This panel closes one flank of a wet-process machine's floor cabinet and locates its lift-off front panel. Measured from the front face of the uprights and from the floor, M5 screws enter the uprights 12.5 and 482.5 mm back, at heights of 200, 490 and 780; the panel stands on a base tube whose top is at 133, which runs from 107 in front to 495 behind and projects 15 beyond the uprights' outer face. It must cover the end of a front panel whose face lies 176 in front from a deck at 845, where its top edge is rounded by 4, down to 595, then, after a bend of 40 outside radius, slopes back to 107 in front at 160; a 6 mm grooved pin 115 in front at 518 and a welded polypropylene lug on the inner face guide that panel, water splashes and wiping with mild detergent are usual, and 300 are needed a year.

The flank carries little more than a leaning hand, so corrosion and the welded lug decide the material: polypropylene, which welds to the lug and stands water and detergent. Plate 15 mm thick fills the step beyond the uprights and ends flush with the base tube.

It is routed flat in one outline. The front edge runs 178 in front of the uprights, 2 proud of the front panel, and the top is 2 above the deck, so the neighbours' cut edges are covered. The 40 radius at the kink follows the front panel's bend; the top front corner is rounded by 6, about the same centre as the front panel's 4, which keeps the edge 2 proud all the way round. With a softer round of 12 the front panel's corner would show 0.5 beyond it. Below the kink the edge falls straight back to the base tube's front end.

Six 5.5 holes pass the M5 screws. The pin's hole is drilled to 5.9 in a jig, so that the 6 mm pin grips.

The part in CadQuery (millimetres):

```python
"""Side panel, lying flat: x runs back from the uprights' front face, y up from the floor, z through the thickness."""

import cadquery as cq

CLEAR = {3: 3.4, 4: 4.5, 5: 5.5, 6: 6.6, 8: 9, 10: 11}  # clearance holes
PP_THICK = 15
TUBE = 25
BASE_FRONT = -107
REAR = 495
POST_Y = (TUBE / 2, REAR - TUBE / 2)
CASTOR_H, CASTOR_PAD = 100, (84, 76, 8)
BASE_TOP = CASTOR_H + CASTOR_PAD[2] + TUBE
DECK_TOP = 845
SIDE_SCREW_Z = (200, 490, 780)
PANEL_Y = -176
KINK_Z = 595
SIDE_PROUD = 2
SIDE_PIN, SIDE_PIN_HOLE = (-115, 518), 5.9

front, top = PANEL_Y - SIDE_PROUD, DECK_TOP + SIDE_PROUD

result = (
    cq.Workplane("XY")
    .polyline([(BASE_FRONT, BASE_TOP), (REAR, BASE_TOP), (REAR, top), (front, top), (front, KINK_Z)])
    .close()
    .extrude(PP_THICK)
    .edges("|Z")
    .edges(cq.selectors.NearestToPointSelector((front, top, PP_THICK / 2)))
    .fillet(6)  # 2 outside the front panel's round of 4, about the same centre
    .edges("|Z")
    .edges(cq.selectors.NearestToPointSelector((front, KINK_Z, PP_THICK / 2)))
    .fillet(40)
    .faces(">Z")
    .workplane(origin=(0, 0, PP_THICK))
    .pushPoints([(y, z) for y in POST_Y for z in SIDE_SCREW_Z])
    .hole(CLEAR[5])
    .faces(">Z")
    .workplane(origin=(0, 0, PP_THICK))
    .pushPoints([SIDE_PIN])
    .hole(SIDE_PIN_HOLE)
)
```
